Requirements for a soft end stop in a robot's shoulder joint:
- A Ø8 steel pin travels on a 41 mm radius round the joint axis. One buffer waits at each end of its travel, in mirrored positions.
- From first touch, the pin moves 3.4 mm until it meets metal. At top speed it brings about 1.5 J, of which metal may take a part.
- Each pocket is an arc 9.5 mm wide on the same radius. It ends in a Ø11 round, whose centre lies 28.65° beyond the pin's centre at first touch.
- The pocket is 14 mm deep and open at one face, where a cover's screw boss later laps 1.6 mm over the edge of the round. The pin reaches to 9 mm above the pocket's floor.
- The buffer must stay put when the pin leaves, and be renewable by hand with the cover off.
- Grease is possible.

Volume: 1,600 a year, two per robot.

The pin pushes the buffer into its pocket, but nothing pushes it back, so the shape itself must hold it. I give it a keyhole form: a nose 8.5 mm wide and a round head of 11.2 mm. The head is pressed 0.2 mm tight into its Ø11 seat, and cannot pass the 9.5 mm arc. The nose has 0.5 mm at each side, where the rubber can bulge.

The end toward the pin is cut flat, 22 mm from the far end of the pocket. The piece is 12 mm thick, so the pin presses on 9 mm of it, and 2 mm stay free under the cover's boss.

NBR of 90 Shore A resists grease. Cut from sheet by water jet, one piece serves both ends, turned over. A die would leave hollow edges in rubber so thick and hard, and the head would lose its grip. It takes about 1 J by estimate, so metal takes the rest at top speed.

The part in FreeCAD (millimetres):

```python
"""Arm buffer."""

from math import acos, asin, cos, degrees, radians, sin

import FreeCAD as App
import Part
from FreeCAD import Vector


def polar(radius, angle):
    return Vector(radius * cos(radians(angle)), radius * sin(radians(angle)), 0)


STOP_D, STOP_RADIUS = 8, 41
BUFFER_T = 12
BUFFER_LENGTH = 22
BUFFER_NOSE = 8.5
BUFFER_HEAD = 11
BUFFER_GRIP = 0.2


def keyhole(width, head):
    """An arc that runs on from the pin, and ends in the round head that locks a buffer in."""
    finish = degrees((STOP_D / 2 + BUFFER_LENGTH - BUFFER_HEAD / 2) / STOP_RADIUS)
    outer, inner = STOP_RADIUS + width / 2, STOP_RADIUS - width / 2

    def start_angle(radius):
        """Where an arc leaves the flat that faces the pin."""
        return degrees(asin(STOP_D / 2 / radius))

    def head_angle(radius):
        """Where an arc runs into the round head."""
        return finish - degrees(acos((STOP_RADIUS**2 + radius**2 - (head / 2) ** 2) / (2 * STOP_RADIUS * radius)))

    def side(radius):
        low, high = start_angle(radius), head_angle(radius)
        return polar(radius, low), polar(radius, (low + high) / 2), polar(radius, high)

    outer_start, outer_mid, outer_end = side(outer)
    inner_start, inner_mid, inner_end = side(inner)
    head_tip = polar(STOP_RADIUS, finish) + polar(head / 2, finish + 90)
    return Part.Wire([
        Part.LineSegment(inner_start, outer_start).toShape(),
        Part.Arc(outer_start, outer_mid, outer_end).toShape(),
        Part.Arc(outer_end, head_tip, inner_end).toShape(),
        Part.Arc(inner_end, inner_mid, inner_start).toShape(),
    ])


outline = keyhole(BUFFER_NOSE, BUFFER_HEAD + BUFFER_GRIP)
result = Part.Face(outline).extrude(Vector(0, 0, BUFFER_T))
Part.show(result)
```
